- Job: in a motor's encoder, it places a light emitter over a code disc, carries the main circuit board and keeps dust off the disc.
- Datum: the bracket's rear face and the shaft's axis; heights run rearward, in mm, and angles anticlockwise from one M2 thread, seen from the motor's front.
- Bracket: a rim 2.5 high on the rear face, which makes a round recess 43 across with that face as its floor, and M2 threads at 18 either side of the axis.
- Main board: 43 across, near face at 10.4, 1.6 thick, with 2.2 holes over those threads and two 1.6 locating holes at radius 19.2, at 50° and 140° from one thread.
- Emitter: a 4.7 can soldered to that board, 11 from the axis at 270°; its lens ends at 4.8.
- Disc: 26 across, turning between 3 and 4. A magnet 12 across turns with it, between 4.3 and 6.3.
- Detector board: on the bracket under the disc, 1 thick, reaching 19.5 from the axis.
- A socket strip 8.9 x 3.4 hangs from the main board at radius 16.8, 270°, down to 6.1.
- Surroundings up to 105 °C. 60,000 a year.

A closed ring does most of the work: it fits the 43 mm recess with a 42.6 mm foot, shuts out dust and holds the board 10.4 mm up. Glass-filled PPS keeps its size at 105 °C.

A bridge 14 mm wide and 1.5 mm thick runs inward from the ring to a sleeve for the emitter. The sleeve's 4.9 mm bore leaves the can 0.1 mm a side, and it ends 1.5 mm short of the disc. A 10 x 4.3 mm window in the bridge lets the socket strip through.

The mould parts at the bridge's rear face, 9.2 mm up, and the walls lean away from there both ways. The ring is 1.6 mm thick at that height and about 1.3 mm at its foot.

Bosses 5.4 mm across take the two M2 screws, which clamp board and holder to the bracket together. Two 1.5 mm pegs locate the board. Their uneven angles let it on only one way round.

CAD program (build123d, mm):

```python
"""Optics holder. Dust ring, emitter seat and board support; z = 0 stands on the rear bracket, and the mould parts at the bridge. z runs forward, so a height of 10.4 is z = -10.4."""

import math
from build123d import *

DRAFT = 1
FINE_DRAFT = 0.5
LEAD_IN = 0.3
M2_CLEAR = 2.4
BOARD_T = 1.6
TRACK_R = 11  # middle of the three code tracks
HEADER_R = 16.8
HOLDER_D = 42.6
HOLDER_WALL = 1.6
HOLDER_H = 10.4
HOLDER_BOSS_D = 5.4
HOLDER_SCREW_R = 18
HOLDER_PEG_R = 19.2
HOLDER_PEG_ANGLES = (50, 140)
HOLDER_PEG_D = 1.5
HOLDER_POST_D = 3.2
BRIDGE_W, BRIDGE_T, BRIDGE_Z, BRIDGE_WINDOW = 14, 1.5, 9.2, (10, 4.3)
EMITTER_BORE = 4.9
EMITTER_SEAT_D = 6.7
EMITTER_SEAT_L = 3.7
UP, DOWN = (Align.CENTER, Align.CENTER, Align.MIN), (Align.CENTER, Align.CENTER, Align.MAX)


def tan(degrees):
    return math.tan(math.radians(degrees))


def polar(radius, degrees):
    return radius * math.cos(math.radians(degrees)), radius * math.sin(math.radians(degrees))


HOLDER_SCREWS = [(HOLDER_SCREW_R, 0), (-HOLDER_SCREW_R, 0)]
HOLDER_PEGS = [polar(HOLDER_PEG_R, a) for a in HOLDER_PEG_ANGLES]


def outline(points, plane=Plane.XY, rounds=()):
    """A polygon; rounds: (corner, radius)."""
    with BuildSketch() as sketch:
        with BuildLine():
            Polyline(*points, close=True)
        make_face()
        for corner, radius in rounds:
            fillet(sketch.vertices().sort_by_distance((*corner, 0))[0], radius)
    face = sketch.face()
    return plane * (face if face.normal_at().Z > 0 else -face)


def profile(*points):
    """Half the section of a round piece, as (radius, z), or (radius, z, rounding)."""
    return outline([p[:2] for p in points], Plane.XZ, [(p[:2], p[2]) for p in points if len(p) > 2])


outer = HOLDER_D / 2 + BRIDGE_Z * tan(DRAFT)
inner, level = outer - HOLDER_WALL, Plane.XY.offset(-BRIDGE_Z)
low, high, seat = BRIDGE_Z * tan(DRAFT), (HOLDER_H - BRIDGE_Z) * tan(DRAFT), EMITTER_SEAT_L * tan(FINE_DRAFT)
with BuildPart() as holder:
    revolve(profile((outer - low, 0), (outer, -BRIDGE_Z), (outer - high, -HOLDER_H), (inner + high, -HOLDER_H), (inner, -BRIDGE_Z), (inner + low, 0)))
    for places, d in ((HOLDER_SCREWS, HOLDER_BOSS_D), (HOLDER_PEGS, HOLDER_POST_D)):
        with Locations(*[(x, y, -BRIDGE_Z) for x, y in places]):
            Cone(d / 2, d / 2 - low, BRIDGE_Z, align=UP)
            Cone(d / 2 - high, d / 2, HOLDER_H - BRIDGE_Z, align=DOWN)
    with BuildSketch(level):
        with Locations((0, -TRACK_R)):
            Circle(EMITTER_SEAT_D / 2)
        with Locations((0, -outer)):
            Rectangle(BRIDGE_W, 2 * (outer - TRACK_R))
        Circle(outer - HOLDER_WALL / 2, mode=Mode.INTERSECT)
        with Locations((0, -HEADER_R)):
            RectangleRounded(*BRIDGE_WINDOW, 0.5, mode=Mode.SUBTRACT)
    extrude(amount=BRIDGE_T)
    with Locations((0, -TRACK_R, -BRIDGE_Z)):
        Cone(EMITTER_SEAT_D / 2, EMITTER_SEAT_D / 2 - seat, EMITTER_SEAT_L, align=UP)
        Cone(EMITTER_BORE / 2, EMITTER_BORE / 2 + seat, EMITTER_SEAT_L, align=UP, mode=Mode.SUBTRACT)
    with Locations(*[(x, y, -BRIDGE_Z) for x, y in HOLDER_SCREWS]):
        Cone(M2_CLEAR / 2, M2_CLEAR / 2 + low, BRIDGE_Z, align=UP, mode=Mode.SUBTRACT)
        Cone(M2_CLEAR / 2 + high, M2_CLEAR / 2, HOLDER_H - BRIDGE_Z, align=DOWN, mode=Mode.SUBTRACT)
    with Locations(*[(x, y, -HOLDER_H) for x, y in HOLDER_PEGS]):
        Cylinder(HOLDER_PEG_D / 2, BOARD_T + LEAD_IN, align=DOWN)
    chamfer(holder.edges().group_by(Axis.Z)[0], LEAD_IN)

result = holder.part
```
